The fixed core of a drone's outer-rotor motor: it carries the winding and both shaft bearings. We need 1,800 a year.

Heights are from the mount's flat top, on the motor's axis.
- Mount: M4 screws from below on a 38 mm circle, at 45° to the arm. Four air slots, 27.5 × 9.5 mm, lie across a 30 mm radius at ±50° and ±130°; the winding's leads use one, and their 22 × 8 mm plug has to pass it.
- Stator: 32 mm bore, from 6 to 26 mm. Its coils hang down to 3.5 mm, between 52 and 76 mm across.
- Bearings: 12 × 24 × 6 mm, at 4 to 10 mm and 20 to 26 mm. A wave washer, 23.6 mm across and 1.2 mm high when fitted, preloads the upper one from below.
- The rotor's shell, 90 mm outside, turns with its lower edge at 3 mm. Cooling air should come through the slots, not under that edge.
- Thrust is 150 N upward, through the lower bearing's inner ring. Peak torque is 7 N m.
- Dust and mist.

Bearing seats and stator seat must share one axis, so the base is turned from 6061-T6 bar in two chuckings. The first cuts the stator seat and the upper bearing seat. The second grips the stator seat in soft jaws bored in place, so that the lower bearing seat runs true to it within about 0.02 mm. Slots and threads follow.

Thrust pulls the lower bearing upward. It is pressed into a 23.99 mm seat from below, against a shoulder with a 21 mm bore. The upper seat is 24.01 mm, so that bearing can slide on its washer and take out the end play.

The stator is bonded on a tube of 31.95 mm diameter, which leaves a wall of about 4 mm round the upper bearing. A 48 mm foot under it gives the four M4 threads 6 mm of depth. At 7 N m each screw sees 7/(4 × 0.019) = 92 N.

The flange is 90 mm across and 2.5 mm thick. It ends 0.5 mm below the turning shell, so little air slips in there. Its four slots match the mount's.

CAD program (build123d, mm):

```python
"""Motor base. The lower bearing is fast in it and takes the thrust; the upper one slides, and a wave washer takes out the end play.
The origin is on the motor's axis, 27 mm below the mount's flat top."""

import math
from build123d import *

MOUNT_TOP = 27
VENT_R, VENT_SLOT, VENT_ANGLES = 30, (27.5, 9.525), (130, 50, -50, -130)  # air from under the mount to the winding; the leads' plug passes the first
MOTOR_D = 90
STATOR_BORE = 32
STATOR_FROM = 33
STATOR_TO = 53
BASE_FLANGE_D, BASE_FLANGE_T, BASE_FOOT_D, BASE_PCD = MOTOR_D, 2.5, 48, 38  # the flange leaves 0.5 under the rotor's shell, so that the cooling air comes through the slots
BEARING_D = 24
BEARING_W = 6
SHOULDER_D = 21
BEARINGS_AT = (31, STATOR_TO - BEARING_W)
BEARING_SEAT = BEARING_D - 0.01
SLIDING_SEAT = BEARING_D + 0.01
WAVE_H = 1.2


def sin(angle):
    return math.sin(math.radians(angle))


def cos(angle):
    return math.cos(math.radians(angle))


def tan(angle):
    return math.tan(math.radians(angle))


def corners(points):
    """Each corner of a closed polygon with the unit vectors of the sides that reach it and leave it."""
    spots = [Vector(p[0], p[1]) for p in points]
    return [(b, (b - a).normalized(), (c - b).normalized()) for a, b, c in zip(spots[-1:] + spots, spots, spots[1:] + spots)]


def outline(points, plane=Plane.XY):
    """A face from corners (x, y), or (x, y, radius) where they are rounded."""
    ends = []
    for point, (b, u, v) in zip(points, corners(points)):
        radius, turn = (*point, 0)[2], u.get_angle(v)
        run = radius * tan(turn / 2)
        ends.append((b - u * run, b + (v - u).normalized() * radius * (1 / cos(turn / 2) - 1), b + v * run) if radius else (b,))
    edges = []
    for here, then in zip(ends, ends[1:] + ends):
        if len(here) == 3:
            edges.append(Edge.make_three_point_arc(*here))
        if (then[0] - here[-1]).length > 1e-6:
            edges.append(Edge.make_line(here[-1], then[0]))
    face = Face(Wire(edges))
    return plane * (face if face.normal_at().Z > 0 else -face)


def four(x, y):
    return [(x, y), (-x, y), (-x, -y), (x, -y)]


def section(points):
    """Half a turned section, from (diameter, z) corners."""
    return outline([(d / 2, *rest) for d, *rest in points], Plane.XZ)


BASE_SCREWS = four(BASE_PCD / 2 * cos(45), BASE_PCD / 2 * sin(45))
VENTS = [Rot(0, 0, angle) * Pos(VENT_R, 0) * Rot(0, 0, -90) for angle in VENT_ANGLES]  # x along the slot


def vent_slots():
    with BuildSketch(mode=Mode.PRIVATE) as slots, Locations(*VENTS):
        SlotOverall(*VENT_SLOT)
    return slots.sketch


BASE_OUTSIDE = [(BASE_FLANGE_D, MOUNT_TOP), (BASE_FLANGE_D, MOUNT_TOP + BASE_FLANGE_T), (BASE_FOOT_D, MOUNT_TOP + BASE_FLANGE_T), (BASE_FOOT_D, STATOR_FROM), (STATOR_BORE - 0.05, STATOR_FROM), (STATOR_BORE - 0.05, STATOR_TO - 0.5), (STATOR_BORE - 1.05, STATOR_TO)]
WAVE_Z = BEARINGS_AT[1] - WAVE_H
BASE_UPPER_BORE = [(BEARING_D + 1, STATOR_TO), (SLIDING_SEAT, STATOR_TO - 0.5), (SLIDING_SEAT, WAVE_Z), (SHOULDER_D, WAVE_Z)]
BASE_LOWER_BORE = [(SHOULDER_D, BEARINGS_AT[0] + BEARING_W), (BEARING_SEAT, BEARINGS_AT[0] + BEARING_W), (BEARING_SEAT, MOUNT_TOP + 0.5), (BEARING_D + 1, MOUNT_TOP)]

with BuildPart() as base:
    revolve(section(BASE_OUTSIDE + BASE_UPPER_BORE + BASE_LOWER_BORE), Axis.Z)
    with Locations(*BASE_SCREWS):
        Hole(4 / 2)  # M4
    extrude(vent_slots(), amount=STATOR_FROM, mode=Mode.SUBTRACT)

result = base.part
```
